A linear slide runs on loose balls, and this part spaces them along one side. It moves half as far as the carriage. Measure y outward from the slide's centreline and z from the middle of the guide.

- Balls: 2 mm, two rows of 13, centres at y 12.3, z ±2.6.
- Fixed ridge inside the rows: tip at y 12.6, 3.4 high, widening at 45° to 5.0 at the wall, y 13.4.
- Carriage recess: floor at y 10.5, 4.0 high, opening at 45° to 7.4 at y 12.2.
- Pinion against creep: 3.6 over its teeth, 0.8 thick, on a 0.8 × 3 pin along z at y 11.55. It meshes with racks on both sides.
- The carriage is 30 long and travels ±13, so balls come out from under it and must not drop.
- Length available: 38 mm. At each end of travel the cage must leave a mounting screw free to lift out along z: its head is 5.6 mm across, 15 mm from mid travel, at y 9.5.
- It carries no payload. Light grease, dry room.
- 1,500 a year.

Twenty-six small pockets in 1,500 pieces a year justify a mould. Acetal slides well on steel and needs little grease. The mould parts in the plane of the ball centres, and round-ended pins form the pockets.

The section straddles the ridge and keeps at least 0.2 mm from ridge, wall and carriage. The pockets are 2.1 mm wide at a pitch of 2.9, which leaves 0.8 mm between them and makes the cage 38 mm long. They open toward the fixed wall, and their round floors hold the balls in where the carriage no longer covers them.

The pinion turns in a window 4 × 1 mm. Its pin presses into a hole drilled after moulding, with 1 mm of grip on each side of the window. A low boss there, 6 × 3 mm, raises the plastic over the pin from 0.15 to 0.45 mm.

The model, in CadQuery:

```python
"""Ball cage."""

import math
import cadquery as cq

WALL_Y = 13.4
RIDGE_Y = 12.6
BALL_D = 2
BALL_Y = 12.3
BALL_RISE = 2.6
BALL_PITCH, BALL_COUNT = 2.9, 13
RACE_DEPTH = 0.15
FLANK = (BALL_D / 2 - RACE_DEPTH) * math.sqrt(2)  # height from a ball's centre to the flank
CAGE_L, CAGE_Y, CAGE_CROWN, CAGE_PLAY = 38, 11, 3.25, 0.2  # at each end of travel the cages clear two mounting screws
BALL_POCKET, CAGE_BOSS, CAGE_WINDOW = 2.1, (6, 3), (4, 1)  # long and high
AXLE_D = 0.8
RECESS_Y = 10.5
PINION_Y = (RECESS_Y + RIDGE_Y) / 2


def beside(y):
    """The plane of x and z; its normal is -y."""
    return cq.Workplane("XZ", origin=(0, y, 0))


def base_race(y):
    """Height of the base's upper flank above the middle of the guide."""
    return BALL_RISE - FLANK + y - BALL_Y


def carriage_race(y):
    return BALL_RISE + FLANK + y - BALL_Y


def ball_places():
    return [((n - (BALL_COUNT - 1) / 2) * BALL_PITCH, BALL_Y, k * BALL_RISE) for k in (-1, 1) for n in range(BALL_COUNT)]


def ball_pocket():
    """Open toward the base; its round floor keeps a ball in where the cage runs out from under the carriage."""
    r = BALL_POCKET / 2
    return (
        cq.Workplane("XY")
        .moveTo(0, -r)
        .threePointArc((r * math.sqrt(0.5), -r * math.sqrt(0.5)), (r, 0))
        .lineTo(r, 2 * r)
        .lineTo(0, 2 * r)
        .close()
        .revolve(360, (0, 0, 0), (0, 1, 0))
    )


def cage_moulding():
    """It straddles the base's ridge; z = 0 is the middle of the guide. The pinion turns in its window."""
    back, tip, gap = RIDGE_Y - CAGE_PLAY, WALL_Y - CAGE_PLAY, CAGE_PLAY * math.sqrt(2)
    shoulder, outer = carriage_race(CAGE_Y) - gap, lambda y: base_race(y) + gap
    half = [(CAGE_Y, shoulder), (CAGE_Y + CAGE_CROWN - shoulder, CAGE_CROWN), (tip, CAGE_CROWN), (tip, outer(tip)), (back, outer(back))]
    pocket = ball_pocket().val()
    pockets = cq.Workplane("XY").pushPoints(ball_places()).eachpoint(lambda loc: pocket.moved(loc))
    return (
        cq.Workplane("YZ", origin=(-CAGE_L / 2, 0, 0))
        .polyline(half + [(y, -z) for y, z in reversed(half)])
        .close()
        .extrude(CAGE_L)
        .union(beside(CAGE_Y).rect(*CAGE_BOSS).extrude(CAGE_Y - RECESS_Y - CAGE_PLAY))
        .cut(beside(WALL_Y).rect(*CAGE_WINDOW).extrude(WALL_Y - RECESS_Y))
        .cut(pockets)
    )


axle_hole = cq.Workplane("XY", origin=(0, PINION_Y, -CAGE_CROWN)).circle(AXLE_D / 2).extrude(2 * CAGE_CROWN)

result = cage_moulding().cut(axle_hole)
```
